The head is the top crosspiece of a slab lifter's A-frame. It joins two legs, a lifting eye and the brackets of a tilt cylinder. Positions are from its centre.

- Legs: flat plates leaning 14° inboard toward the top, inner faces 163.6 mm apart at centre height.
- Lifting eye: 15 mm plate in the frame's mid-plane, with a tab 70 mm wide that reaches 30 mm down into the head.
- Cylinder brackets: two 10 mm plates, inner faces 64 mm apart, holding a pin 85 mm in front and 55 mm below.
- Loads: the hook pulls up with 6.5 kN; the cylinder pushes up with as much as 20 kN at its pin.
- Wet, gritty yards.
- 150 a year.

The cylinder pushes 85 mm in front of the centre, so the head is twisted as well as bent: 20 kN × 0.085 m = 1.7 kN m, half to each leg. That calls for a closed section. In 50 × 50 × 5 box the twist gives 850,000 / (2 × 45² × 5) = 42 N/mm², comfortable in S355.

Box stock is sawn to length with a 14° mitre at each end, so both ends lie flat against the leaning legs for welding. The flat front and underside give the brackets two faces to sit on.

One slot, 78 × 15.8 mm, is milled through the top wall only. The eye's tab drops into it and is located before welding. The slot is 8 mm longer than the tab because the cutter leaves 4 mm radii at its ends. It lies mostly between the brackets, while the twist runs from the brackets outward to the legs.

CAD program (build123d, mm):

```python
"""Head."""

import math
from build123d import *

SIDES = (-1, 1)
WELD_GAP = 0.8  # for the stock's scatter; in the welding jig a piece lies against one side of its opening
EYE_T = 15
EYE_TAB_W = 70
EYE_SLOT_R = 4
HEAD_W, HEAD_WALL, HEAD_Z = 50, 5, 855
LEG_X = 236
LEG_T = 8
LEG_LEAN = 14
LEG_KNEE = 253
SPREADER_Z = 275
LEAN = math.radians(LEG_LEAN)
HEAD_HALF, SPREADER_HALF = [LEG_X - (z - LEG_KNEE) * math.tan(LEAN) - LEG_T / 2 / math.cos(LEAN) for z in (HEAD_Z, SPREADER_Z)]


def hollow_section(w, h, wall):
    """Cold-formed box section to EN 10219, with corners of twice its wall."""
    with BuildSketch() as section:
        RectangleRounded(w, h, 2 * wall)
        RectangleRounded(w - 2 * wall, h - 2 * wall, wall, mode=Mode.SUBTRACT)
    return section.sketch


with BuildPart() as head:
    extrude(Plane.YZ * hollow_section(HEAD_W, HEAD_W, HEAD_WALL), HEAD_HALF + HEAD_W, both=True)
    for s in SIDES:
        split(bisect_by=Plane((s * HEAD_HALF, 0, 0), z_dir=(s * math.cos(LEAN), 0, math.sin(LEAN))), keep=Keep.BOTTOM)
    with BuildSketch():
        RectangleRounded(EYE_TAB_W + 2 * EYE_SLOT_R, EYE_T + WELD_GAP, EYE_SLOT_R)
    extrude(amount=HEAD_W, mode=Mode.SUBTRACT)

result = head.part
```
